Please design the right half of a pistol-grip handle. Datum: pole axis at the barrel's front face; x back, y up, in mm.

- A collar turns on the handle's nose. Its bore is 24.8 at x 0 and narrows 1° a side for 23 forward.
- A 14 mm square tube turns inside the nose and ends in a sleeve, whose flange, 23.5 × 3.5, turns at x 31; a cable leaves it at (34, −5).
- A 5 mm ball at (36.1, 8.5) has a 4.8 mm spring behind it, ending at x 51.6.
- A trigger, 12 wide with a 7 mm bore, pivots at (69, 0) round a 3 mm rivet. It reaches 78 down and swings 45° back.
- The left half's 6 mm bosses stand 1.2 past the seam at (41, 0.5), (85.5, 4), (116, −47) and (130, −87). Their 2.9 mm screws enter from your side.
- A 1.8 mm soft pad lies flush under the palm.

Loads: 500 N rearward on the flange, 130 N across the nose, 150 N squeeze. 200,000 a year.

The bearings, the ball's channel and the screw seats all have to come out of one piece, so I mould it in 30% glass-filled nylon with a straight draw and 2.2 mm walls.

The nose is 24.6 mm across and follows the collar's 1° taper. The flange runs between two walls with 0.1 mm on each face, and the rear wall takes the 500 N. A 6.8 mm hollow boss carries the trigger.

Moulded shells shrink unevenly over the distance between screws. Only the front boss therefore sits in a round 6.2 mm nest. The other three nests are 6.2 × 7.2 mm slots that point at it, and their screw holes are slots too. Screw heads sit in 6.5 mm recesses.

The trigger swings into a groove in the grip, whose floor stops a hard squeeze. The groove's edges lean 3°, because the mould's halves shut on each other there. The pad lies in a recess.

The part in CadQuery (millimetres):

```python
"""Right shell."""

from math import acos, atan2, cos, degrees, hypot, pi, radians, sin, tan
import cadquery as cq

DRAFT, RIB_DRAFT = 1, 0.6
SHUT_OFF = 3  # the lean of edges along which a mould's halves shut on each other
SLOPE, RIB_SLOPE, SHUT_SLOPE = tan(radians(DRAFT)), tan(radians(RIB_DRAFT)), tan(radians(SHUT_OFF))
WALL, RIB = 2.2, 1.4
PLAY = 0.2
SNUG = 0.1
RIVET_HOLE = 3.2
JOURNAL_BORE = 7  # the trigger turns on hollow bosses, which the rivet draws together
CABLE_D = 1.5
JOURNAL_D = JOURNAL_BORE - PLAY
TUBE_X = 79
TUBE_L = 510
COLLAR_X = 532
COLLAR_L = 26
COLLAR_D = 29
NOSE_D = 24.6
NOSE_BORE = 20
NOSE_L = 22
SLEEVE_HOLE, BELL_R, BELL_L = 7.8, 30, 10  # the sleeve's mouth flares, and steers the cable to the trigger
FLANGE_D = 23.5
FLANGE_T = 3.5
DETENT_R = 8.5
NOTCH_DEEP = 0.9
BALL_D, BALL_ROOM = 5, 5.3  # 5 mm bearing ball
DETENT_L = 13
HANDLE_X = COLLAR_X + COLLAR_L
BARREL = [(0, -14.5, 14.5, 14.5), (19, -14.5, 15, 14.5), (38, -14.5, 15.5, 14.5), (56, -14.5, 15.5, 14.5),  # x, bottom, top, half width
          (73, -17, 15, 14.5), (88, -21, 13.5, 14.5), (101, -20, 11.5, 14), (112, -14, 9, 12), (120, -9, 6, 8.5), (125, -5, 3, 4.5), (127, -1.5, 0.5, 1.5)]
GRIP = [(-1, 84, 124, 9.5), (9, 83.5, 120.5, 12), (20, 85.5, 118.5, 12.5), (33, 89.5, 126.5, 13), (46, 94, 136.5, 13),  # depth, front, back, half width
        (60, 98.5, 145, 13), (73, 102.5, 152, 13), (83, 105.5, 156.5, 13), (88, 107, 161, 13), (92, 108.5, 168, 13.5), (96, 110.5, 172, 14), (101, 113, 172.5, 14.5)]
GRIP_H, BUTT_EDGE, GRIP_BLEND = 100, 2, 8
PAD_TOP, PAD_BOTTOM, PAD_FRONT, PAD_BACK = -2, -97.5, 90, 180
PAD = [(PAD_BACK, PAD_TOP, 0), (PAD_FRONT, PAD_TOP, 2.5), (121, -40, 120), (142, PAD_BOTTOM, 10), (PAD_BACK, PAD_BOTTOM, 0)]  # x, y, corner radius
PAD_T = 1.8  # the pad is a skin on each shell
SCREWS = [(41, 0.5), (85.5, 4), (116, -47), (130, -87)]
SCREW_L = 13
SCREW_HOLE = 3.2
SCREW_SEAT = 4
BOSS_D, BOSS_NEST, BOSS_SLIP = 6, 1.2, 0.5
RECESS_D, TRIGGER_GRIP = 6.5, 24
WINDOW = [(47, -8, 0), (60, -23.5, 0), (108, -GRIP_H, 0), (108, -53, 20), (90.5, -18, 10), (84.5, -8, 0)]  # the trigger swings out of the barrel into a groove of the grip
WINDOW_W, WINDOW_WALL = 13, 1.2  # the groove's floor is thinnest at the seam
FLANGE_X = TUBE_X + TUBE_L - HANDLE_X
DETENT_X = FLANGE_X + FLANGE_T + BALL_D / 2 - NOTCH_DEEP
DETENT_SEAT = DETENT_X + BALL_D / 2 + DETENT_L
LEDGE_Y = DETENT_R - BALL_ROOM / 2 - RIB  # the trigger rests against the underside of the detent's channel
BELL_AT, WRAP_R = (FLANGE_X + FLANGE_T - BELL_L, -SLEEVE_HOLE / 2 - BELL_R), BELL_R + CABLE_D / 2
TRIGGER_AT = (69, 0)
TRIGGER_W = 12
TRIGGER_SWING = 33  # the working stroke; 12 degrees more, or 3 mm of cable, are left for stretch and tolerances
HOOK = (-11, -11)


def cable_wrap(swing):
    """How far the cable bends in the sleeve's mouth."""
    c, s = cos(radians(swing)), sin(radians(swing))
    x = TRIGGER_AT[0] + HOOK[0] * c - HOOK[1] * s - BELL_AT[0]
    y = TRIGGER_AT[1] + HOOK[0] * s + HOOK[1] * c - BELL_AT[1]
    return pi / 2 - atan2(y, x) - acos(WRAP_R / hypot(x, y))


CABLE_OUT_Y = BELL_AT[1] + WRAP_R * cos(cable_wrap(TRIGGER_SWING))


def rounded(corners, grown=0, z=0):
    """An outline through (x, y, corner radius), counterclockwise from a sharp corner."""
    outline = cq.Workplane("XY", origin=(0, 0, z))
    points = [cq.Vector(x, y) for x, y, _ in corners]
    for k, (_, _, radius) in enumerate(corners):
        here = points[k]
        u = (here - points[k - 1]).normalized()
        v = (points[(k + 1) % len(points)] - here).normalized()
        half_turn = atan2(u.cross(v).z, u.dot(v)) / 2
        side = 1 if half_turn > 0 else -1
        bisector = (v - u).normalized()
        corner = here - bisector * (side * grown / cos(half_turn))
        if k == 0:
            outline = outline.moveTo(corner.x, corner.y)
        elif radius:
            r = radius + side * grown
            setback = r * abs(tan(half_turn))
            start, end = corner - u * setback, corner + v * setback
            middle = corner + bisector * (r * (1 / cos(half_turn) - 1))
            outline = outline.lineTo(start.x, start.y).threePointArc((middle.x, middle.y), (end.x, end.y))
        else:
            outline = outline.lineTo(corner.x, corner.y)
    return outline.close().val()


def drafted(corners, height, angle=DRAFT, grown=0):
    """An outline raised from z = 0, with sides that lean in."""
    lean = height * tan(radians(angle))
    wires = [rounded(corners, grown), rounded(corners, grown - lean, height)]
    return cq.Workplane(obj=cq.Solid.makeLoft(wires, True))


def arch(plane, a, b, height, full):
    """A bow from a to b: half an ellipse if full is 1/3, squarer if it is more."""
    top = height * (1 + 1 / (3 * full))
    bow = cq.Edge.makeBezier([plane.toWorldCoords(p) for p in ((a, 0), (a, top), (b, top), (b, 0))])
    curve = bow._geomAdaptor().Bezier()
    curve.SetWeight(2, full)
    curve.SetWeight(3, full)
    return bow


def post(at, d, start, end):
    """A drafted boss or hole: d across at z = start, and wider toward z = end."""
    height = abs(end - start)
    return cq.Solid.makeCone(d / 2, d / 2 + height * RIB_SLOPE, height,
                             cq.Vector(at[0], at[1], start), cq.Vector(0, 0, 1 if end > start else -1))


def rib(x0, x1, y0, y1, start, end):
    """A drafted rib or slot: that rectangle at z = start, and wider toward z = end."""
    grow = abs(end - start) * RIB_SLOPE
    return (
        cq.Workplane("XY", origin=((x0 + x1) / 2, (y0 + y1) / 2, start))
        .rect(x1 - x0, y1 - y0)
        .workplane(offset=end - start)
        .rect(x1 - x0 + 2 * grow, y1 - y0 + 2 * grow)
        .loft(ruled=True)
    )


def rod(d, x0, x1, y=0):
    """A round bar or bore along x."""
    return cq.Workplane("YZ", origin=(x0, y, 0)).circle(d / 2).extrude(x1 - x0)


def half_loft(name, rows, full):
    wires = []
    for at, a, b, half in rows:
        plane = cq.Workplane(name).workplane(offset=at).plane
        base = cq.Edge.makeLine(plane.toWorldCoords((b, 0)), plane.toWorldCoords((a, 0)))
        wires.append(cq.Wire.assembleEdges([arch(plane, a, b, half, full), base]))
    return cq.Solid.makeLoft(wires)


def handle_body(inset=0):
    """The left half of barrel and grip, or of the room that lies so far inside them."""
    slim, length = 1 - 2 * inset / COLLAR_D, BARREL[-1][0]
    barrel = half_loft("YZ", [(x + inset * (1 - 2 * x / length), a * slim, b * slim, half * slim) for x, a, b, half in BARREL], 1 / 3)
    rakes = [hypot(1, (b[2] - a[2]) / (b[0] - a[0])) for a, b in zip([GRIP[0], *GRIP], [*GRIP[1:], GRIP[-1]])]
    grip = half_loft("XZ", [(depth, a + inset, b - inset * rake, half - inset) for (depth, a, b, half), rake in zip(GRIP, rakes)], 3)
    butt = cq.Plane(origin=(0, min(inset, WALL) - GRIP_H, 0), xDir=(1, 0, 0), normal=(0, 1, -SLOPE))
    below = cq.Workplane(butt).rect(4 * GRIP_H, GRIP_H).extrude(-GRIP_H / 10)
    body = cq.Workplane(obj=grip).union(cq.Workplane(obj=barrel)).cut(below)
    if not inset:  # the arches that leave the middle plane are, from the front: nose, throat and butt
        for k, radius in ((1, GRIP_BLEND), (-1, BUTT_EDGE)):
            arches = body.edges().filter(lambda e: e.Center().z > WALL).sort(lambda e: e.Center().x).vals()
            body = body.newObject([arches[k]]).fillet(radius)
    return body


def pad_room(inset=0):
    """The recess that the pad fills; with an inset, what it takes from the room that lies so far inside."""
    return drafted(PAD, COLLAR_D / 2 + 1, -DRAFT, inset).cut(handle_body(inset + PAD_T))


def window_wall():
    """The groove's floor: it stops a hard squeeze and keeps the grip shut"""
    x, y, _ = WINDOW[-1]
    return (
        drafted(WINDOW, COLLAR_D / 2, -RIB_DRAFT, WINDOW_WALL)
        .cut(drafted(WINDOW, COLLAR_D / 2, RIB_DRAFT, -WINDOW_W / 2 * SHUT_SLOPE))
        .intersect(rib(x, x + GRIP_H, y - GRIP_H, y, 0, COLLAR_D / 2))
    )


top, front, back = COLLAR_D / 2, FLANGE_X - SNUG, FLANGE_X + FLANGE_T + SNUG
low, high = DETENT_R - BALL_ROOM / 2, DETENT_R + BALL_ROOM / 2

# nose that the collar hoops and turns on
nose = (
    cq.Workplane("XY")
    .polyline([(0, 0), (0, NOSE_D / 2), (-NOSE_L, NOSE_D / 2 - NOSE_L * SLOPE), (-NOSE_L, 0)])
    .close()
    .revolve(180, (0, 0, 0), (1, 0, 0))
)
shell = (
    handle_body()
    .union(nose)
    .cut(handle_body(WALL).cut(pad_room(WALL)))
    .cut(rod(NOSE_BORE, -COLLAR_L, 2 * WALL))
)

# the bearing of the sleeve's flange, with a wall on each side
flange_room = rib(front, back, -top, top, FLANGE_D / 2 + PLAY, 0).intersect(rod(FLANGE_D + PLAY, 0, DETENT_SEAT))
inside = (
    rib(front - WALL, back + WALL, -top, top, 0, top)
    .cut(flange_room)
    .cut(rod(NOSE_BORE, 0, FLANGE_X))
    .cut(rib(FLANGE_X, DETENT_SEAT, low, high, BALL_ROOM / 2, -1))
    .cut(rod(3 * CABLE_D, FLANGE_X, DETENT_SEAT, CABLE_OUT_Y - CABLE_D / 2))
)
# the detent's channel
inside = (
    inside
    .union(rib(back + 1, DETENT_SEAT + RIB, LEDGE_Y, low, 0, top))
    .union(rib(back + 1, DETENT_SEAT + RIB, high, top, 0, top))
    .union(rib(DETENT_SEAT, DETENT_SEAT + RIB, LEDGE_Y, top, 0, top))
    .union(rib(back + 1, DETENT_SEAT + 1, DETENT_R - RIB / 2, DETENT_R + RIB / 2, BALL_ROOM / 2, top))
    .union(window_wall())
)
for at in SCREWS:  # screw bosses; ribs tie the first two to channel and floor
    inside = inside.union(post(at, RECESS_D + 2 * RIB, 0, top))
for (x, y), end in zip(SCREWS, (LEDGE_Y + 1, WINDOW[-1][1] - 1)):
    inside = inside.union(rib(x - RIB / 2, x + RIB / 2, *sorted((y, end)), 0, top))
inside = (
    inside
    .union(post(TRIGGER_AT, JOURNAL_D, 0, top))
    .union(post(TRIGGER_AT, RECESS_D + 2 * RIB + 1, TRIGGER_W / 2 + PLAY, top))
    .intersect(handle_body(WALL / 2))
)

shell = (
    shell
    .union(inside)
    .cut(drafted(WINDOW, WINDOW_W / 2, SHUT_OFF))
    .cut(post(TRIGGER_AT, RIVET_HOLE, TRIGGER_GRIP / 2, 0))
    .cut(post(TRIGGER_AT, RECESS_D, TRIGGER_GRIP / 2, COLLAR_D))
)

# the front boss locates the shells; the other nests and screw holes are slots that point at it and take up shrinkage
first, *others = SCREWS
for width, depth in ((BOSS_D + PLAY, BOSS_NEST), (SCREW_HOLE, SCREW_L)):
    shell = shell.cut(cq.Workplane("XY").moveTo(*first).circle(width / 2).extrude(depth))
    for x, y in others:
        angle = degrees(atan2(first[1] - y, first[0] - x))
        shell = shell.cut(cq.Workplane("XY").moveTo(x, y).slot2D(width + 2 * BOSS_SLIP, width, angle).extrude(depth))
for at in SCREWS:
    shell = shell.cut(post(at, RECESS_D, SCREW_SEAT, COLLAR_D))

result = shell.cut(pad_room()).mirror("XY")
```
